Needed: 4,000 a year of the seat that joins a 22 mm drone motor to the edge of a 4 mm sheet arm. The datum is the motor axis at the seat face. The motor has M3 holes on 16 and 19 mm circles, on two lines at 45 degrees to the arm, and its shaft clip needs a space 6 mm across and 2 mm deep. The arm has a notch 11.2 mm long with its floor 4 mm down. Below that it is 3.7 mm thick, centred 0.15 mm off the arm's middle, with a hole for an M3 x 12 bolt 9.55 mm down. The bolt's lock nut is 4 mm high. A 2.5 mm brace with a notch 5.46 mm wide pushes on from below. The motor pulls up with 14 N and twists with 0.2 N m.

The seat has to grip a thin edge, so it is a 4 mm plate with two lugs straddling the arm, milled from aluminium 7075-T6 in three set-ups and anodised.

Four lobes, 24 mm across, follow the motor's hole lines. Slots 3.2 mm wide cover both circles. The lobes' flanks fit the notch with 0.06 mm at each end, which places the motor along the arm.

The lug gap is 3.72 mm, a push fit. When the bolt closes it, the lugs bend 0.02 mm in all over 5.55 mm. That is at most about 70 MPa, at the root of the thinner lug, where the outer corner has a 0.5 mm radius. The lugs span 7.2 mm, so the bolt stands 0.8 mm out of its nut. They are 5.5 mm wide, 0.04 mm more than the brace's notch, so the brace stays on by itself. A stepped bore clears the shaft clip.

The model, in build123d:

```python
"""Motor mount. The origin is the middle of the motor seat; x runs along the arm."""

import math
from build123d import *

SPREAD = 45  # the motor's hole lines to the arm
M3_FIT = 3.1  # holes that locate their piece on its screws
M3_CLOSE = 3.2  # ISO 273 fine
MOUNT_BOLT_L = 12
BOLT_PROUD = 0.8  # out of its nut, so that full thread runs through the nylon ring
CAP_D = 5.5
NUT_H = 4
ARM_T = 4  # sheet sorted to within 0.05
LAND_T = 3.7  # one face is milled down where the lugs grip, so that each arm fits them alike
MOUNT_T = 4
MOTOR_CIRCLES = (16, 19)
LOBE_W = 5
HUB = 10
HUB_R = 1.6
MOUNT_CHAMFER = 0.3
CLIP_BORE, CLIP_DEPTH = 6, 2  # room for the clip on the motor's shaft
SHAFT_BORE = 3
LUG_W = 5.5
LUG_SPAN = MOUNT_BOLT_L - NUT_H - BOLT_PROUD  # over both lugs
LUG_FIT = 0.02
LUG_GAP = LAND_T + LUG_FIT
LUG_GAP_Y = (ARM_T - LAND_T) / 2  # off centre: the thicker lug lies on the land
LUG_LEAD_IN = 0.4
LUG_ROOT_R = 0.5  # on the outer faces, which the bolt puts in tension
BRACE_T = 2.5  # it nearly fills the room between lobes and bolt head
BRACE_PLAY = 0.3  # the bolt's head passes under the thickest sheet
BRACE_DROP = MOUNT_T + BRACE_T  # its underside below the seat
BOLT_DROP = BRACE_DROP + BRACE_PLAY + CAP_D / 2  # bolt axis below the seat


def both_sides(half):
    """A right half, and its mirror image on the way back."""
    return half + [(-x, y, r) for x, y, r in reversed(half) if x]


def rounded_polygon(corners):
    """A sketch through corners (x, y, radius)."""
    points = [c[:2] for c in corners]
    area = sum(a[0] * b[1] - b[0] * a[1] for a, b in zip(points, points[1:] + points[:1]))
    with BuildSketch() as shape:
        Polygon(*(points if area > 0 else points[::-1]), align=None)
        for x, y, radius in corners:
            if radius:
                fillet(shape.vertices().sort_by_distance((x, y, 0))[0], radius)
    return shape.sketch


SLOT_MIDDLE = sum(MOTOR_CIRCLES) / 4
SLOT_TRAVEL = (MOTOR_CIRCLES[1] - MOTOR_CIRCLES[0]) / 2


def mount_outline():
    with BuildSketch() as outline:
        Rectangle(HUB, HUB)
        for angle in (SPREAD, -SPREAD):
            SlotCenterToCenter(MOTOR_CIRCLES[1], LOBE_W, rotation=angle)
        fillet([v for v in outline.vertices() if math.hypot(v.X, v.Y) < MOTOR_CIRCLES[0] / 2], HUB_R)
    return outline.sketch


def motor_slots():
    with BuildSketch() as slots:
        with PolarLocations(SLOT_MIDDLE, 4, start_angle=SPREAD):
            SlotCenterToCenter(SLOT_TRAVEL, M3_CLOSE)
    return slots.sketch


lug_end = -BOLT_DROP - LUG_W / 2
with BuildPart() as mount:
    extrude(mount_outline(), amount=-MOUNT_T)
    extrude(motor_slots(), amount=-MOUNT_T, mode=Mode.SUBTRACT)
    CounterBoreHole(SHAFT_BORE / 2, CLIP_BORE / 2, CLIP_DEPTH, MOUNT_T)
    bore_floor, seat = mount.faces().filter_by(Plane.XY).sort_by(Axis.Z)[-2:]
    chamfer(seat.edges() + bore_floor.inner_wires()[0].edges(), MOUNT_CHAMFER)
    with BuildSketch(Plane.XZ):
        with Locations((0, -MOUNT_T)):
            Rectangle(LUG_W, BOLT_DROP - MOUNT_T, align=(Align.CENTER, Align.MAX))
        with Locations((0, -BOLT_DROP)):
            Circle(LUG_W / 2)
            Circle(M3_FIT / 2, mode=Mode.SUBTRACT)
    extrude(amount=LUG_SPAN / 2, both=True)
    fillet(mount.edges(Select.LAST).filter_by(Axis.X).group_by(Axis.Z)[-1], LUG_ROOT_R)
    gap = rounded_polygon(both_sides([(LUG_GAP / 2, -MOUNT_T, 0), (LUG_GAP / 2, lug_end + LUG_LEAD_IN, 0), (LUG_GAP / 2 + 2 * LUG_LEAD_IN, lug_end - LUG_LEAD_IN, 0)]))
    extrude(Plane.YZ * Pos(LUG_GAP_Y, 0) * gap, amount=LUG_W, both=True, mode=Mode.SUBTRACT)

result = mount.part
```
